An underwater linear actuator pushes and pulls through this part, which slides 85 mm through a bush and seals of 20 mm bore; 90 a year serve three joints of an arm. Measured inward from the centre of its 8 mm end pin with the actuator drawn in, the seals lie from 24 to 38 mm, a fixed 12 mm lead screw reaches in to 62 mm, and a nut with a 12 mm long M16 × 1 thread and a ring with 4 mm wide tongues meet the inner end at 161 mm. The pin's fork leaves 12.2 mm of width and 13 mm beyond the pin, where a bush of 10 mm outside diameter turns; the force is 6 kN in work and 11 kN at rest, the sea must not get inside, and some joints need the pin along the actuator's width and others across it.

The seals need a smooth surface that withstands seawater, so the rod is 316 bright bar ground to 19.95 mm. Seawater left standing under the seals still pits 316, and a pit there lets the sea in: after each dive the rod must be run out and in under fresh water, and a pitted rod replaced. Full diameter runs to 18 mm from the pin, past the outermost seal.

A blind 13 mm bore, 101 mm deep, swallows the lead screw with 2 mm to spare. Being blind, it keeps the sea out of the actuator. The M16 × 1 thread at its mouth leaves a 2 mm wall: 11 kN over 111 mm² is about 100 MPa.

The eye is 18 mm in diameter, milled to 12 mm across flats and bored 10 mm for the bush. About 79 mm² of steel remains beside the bore, or 140 MPa at 11 kN. It ends 10 mm past the pin.

Two crossed slots, 4 mm wide and 2 mm deep, cut the inner end. The ring's tongues fit either, so one rod serves both directions of the pin.

The part in FreeCAD (millimetres):

```python
"""Rod. z runs outward along it: the inner end is at 13, the pin's centre at 174. Two slots cross the inner end; the ring's tongues in one or the other set the pin along or across the actuator's width."""

import FreeCAD as App
import Part
from FreeCAD import Vector

PLAY = 0.05  # running fits, taken off the shaft
LEAD = 0.5  # lead-in chamfers
EYE_W = 12
CLOSED = 174
ROD_D = 20
EYE_D = 18
EYE_END = 184
EYE_NECK = 159
EYE_BUSH_D = 10
ROD_SLOT = (4, 2)
SCREW_D = 12
SCREW_END = 112
NUT_THREAD = (16, 1)
ROD_AT = 13


def hole(point, way, d, depth, lead=0):
    """The tool for a hole at a point of a face; way points out of the face."""
    tool = Part.makeCylinder(d / 2, depth, point, -way)
    if lead:
        tool = tool.fuse(Part.makeCone(d / 2 + lead, d / 2, lead, point, -way))
    return tool


def tapped(point, way, d, depth, pitch):
    """A blind thread, drilled three pitches deeper."""
    return hole(point, way, d, depth).fuse(hole(point, way, core_d(d, pitch), depth + 3 * pitch))


def core_d(d, pitch):
    return round((d - pitch) * 20) / 20


def half_section(*points):
    """(radius, z) corners of a turned piece."""
    corners = [Vector(x, 0, z) for x, z in points]
    return Part.Face(Part.makePolygon(corners + corners[:1]))


r, eye = (ROD_D - PLAY) / 2, EYE_D / 2
profile = half_section((0, ROD_AT), (r - 0.3, ROD_AT), (r, ROD_AT + 0.3), (r, EYE_NECK - 3), (eye, EYE_NECK), (eye, EYE_END - 2.5), (eye - 2.5, EYE_END), (0, EYE_END))
rod = profile.revolve(Vector(0, 0, 0), Vector(0, 0, 1), 360)

inner_end, down = Vector(0, 0, ROD_AT), Vector(0, 0, -1)
rod = rod.cut(tapped(inner_end, down, NUT_THREAD[0], 14, NUT_THREAD[1]))
rod = rod.cut(hole(inner_end, down, SCREW_D + 1, SCREW_END + 2 - ROD_AT))

width, depth = ROD_SLOT
rod = rod.cut(Part.makeBox(ROD_D, width, depth, Vector(-ROD_D / 2, -width / 2, ROD_AT)))
rod = rod.cut(Part.makeBox(width, ROD_D, depth, Vector(-width / 2, -ROD_D / 2, ROD_AT)))

for x in (-EYE_W / 2 - 10, EYE_W / 2):
    rod = rod.cut(Part.makeBox(10, ROD_D, 25, Vector(x, -ROD_D / 2, CLOSED - 9)))

rod = rod.cut(hole(Vector(EYE_W / 2, 0, CLOSED), Vector(1, 0, 0), EYE_BUSH_D, EYE_W, LEAD))

result = rod.removeSplitter()
Part.show(result)
```
